Design the gear that turns the hollow input of a wrist reducer. The input tube is 30 mm outside and has a flat 0.5 mm deep along its first 11.5 mm; the reducer's housing begins 12 mm from the tube's end. A pinion with 19 teeth of module 0.8 and 20° runs on an axis 26 mm away, from the tube's end to 6.5 mm along it. The gear carries 0.68 N m at peak and 3,300 rpm, in a grease-filled room, and must come off the tube for service. The yearly need is 300.

The centre distance leaves 65 − 19 = 46 teeth for the wheel. Their roots are 34.8 mm across, over a 30 mm bore, so only 2.4 mm of metal is left beneath them and a key would cut too deep. The tooth force is small, 0.68 / 0.0184 = 37 N, and a single M3 set screw on the tube's flat carries the torque.

That screw needs its own place. A hub 34.5 mm across follows the 5.5 mm toothed rim, and the screw sits in its middle, beyond the pinion's end. Since the hub is smaller than the tooth roots, the hob runs out over it freely. The hub ends 0.5 mm short of the reducer's housing.

The wheel is turned from 16MnCr5 bar, tapped and hobbed. Only the rim is case-hardened, to 58 HRC, so the hub with its thread stays tough. The bore is ground afterwards, to run true on the tube.

The part in CadQuery (millimetres):

```python
"""Spur wheel. The tube's end lies at z = 58, and z runs from there toward the reducer's housing."""

import math
import cadquery as cq


def polar(radius, angle):
    return radius * math.cos(math.radians(angle)), radius * math.sin(math.radians(angle))


LEAD_IN = 0.5
SHAFT = 30  # outside of the reducer's input
MODULE = 0.8
WHEEL_TEETH = 46
BACKLASH = 0.06
SPUR_X = (58.5, 64)
WHEEL_HUB = (34.5, 69.5)
WHEEL_TAP = (3, 3)  # diameter, depth


def involute(teeth, steps=4):
    """One flank as (radius, half angle of the tooth), from root to tip."""
    pitch = MODULE * teeth / 2
    base, root, tip = pitch * math.cos(math.radians(20)), pitch - 1.25 * MODULE, pitch + MODULE
    unwound = lambda r: math.tan(math.acos(min(base / r, 1))) - math.acos(min(base / r, 1))
    half = (math.pi * MODULE / 2 - BACKLASH) / (2 * pitch) + unwound(pitch)
    return [(r, half - unwound(r)) for r in (root + (tip - root) * k / steps for k in range(steps + 1))]


def spur(workplane, teeth):
    """Draws the outline of a 20 degree spur gear with a tooth on +x."""
    flank = involute(teeth)
    for k in range(teeth):
        rise, fall, after = (
            [polar(r, 360 * n / teeth + side * math.degrees(a)) for r, a in flank]
            for n, side in ((k, -1), (k, 1), (k + 1, -1))
        )
        workplane = workplane.spline(rise).lineTo(*fall[-1]).spline(fall[::-1]).lineTo(*after[0])
    return workplane.close()


start, shoulder = SPUR_X
end = WHEEL_HUB[1]
tip, hub, bore = MODULE * (WHEEL_TEETH + 2) / 2, WHEEL_HUB[0] / 2, SHAFT / 2

# The turned blank, with a lead-in on every corner that stands out
wheel = (
    cq.Workplane("XZ")
    .polyline([
        (tip - LEAD_IN, start),
        (tip, start + LEAD_IN),
        (tip, shoulder - LEAD_IN),
        (tip - LEAD_IN, shoulder),
        (hub, shoulder),
        (hub, end - LEAD_IN),
        (hub - LEAD_IN, end),
        (bore + LEAD_IN, end),
        (bore, end - LEAD_IN),
        (bore, start + LEAD_IN),
        (bore + LEAD_IN, start),
    ])
    .close()
    .revolve(360, (0, 0, 0), (0, 1, 0))
)

# The gaps between the teeth
gaps = cq.Workplane("XY", origin=(0, 0, start)).circle(MODULE * (WHEEL_TEETH + 4) / 2)
wheel = wheel.cut(spur(gaps, WHEEL_TEETH).extrude(shoulder - start))

# The tapped hole through one side of the hub
d, depth = WHEEL_TAP
tap = cq.Workplane("YZ", origin=(hub - depth, 0, (shoulder + end) / 2)).circle(d / 2).extrude(depth + 1)
result = wheel.cut(tap)
```
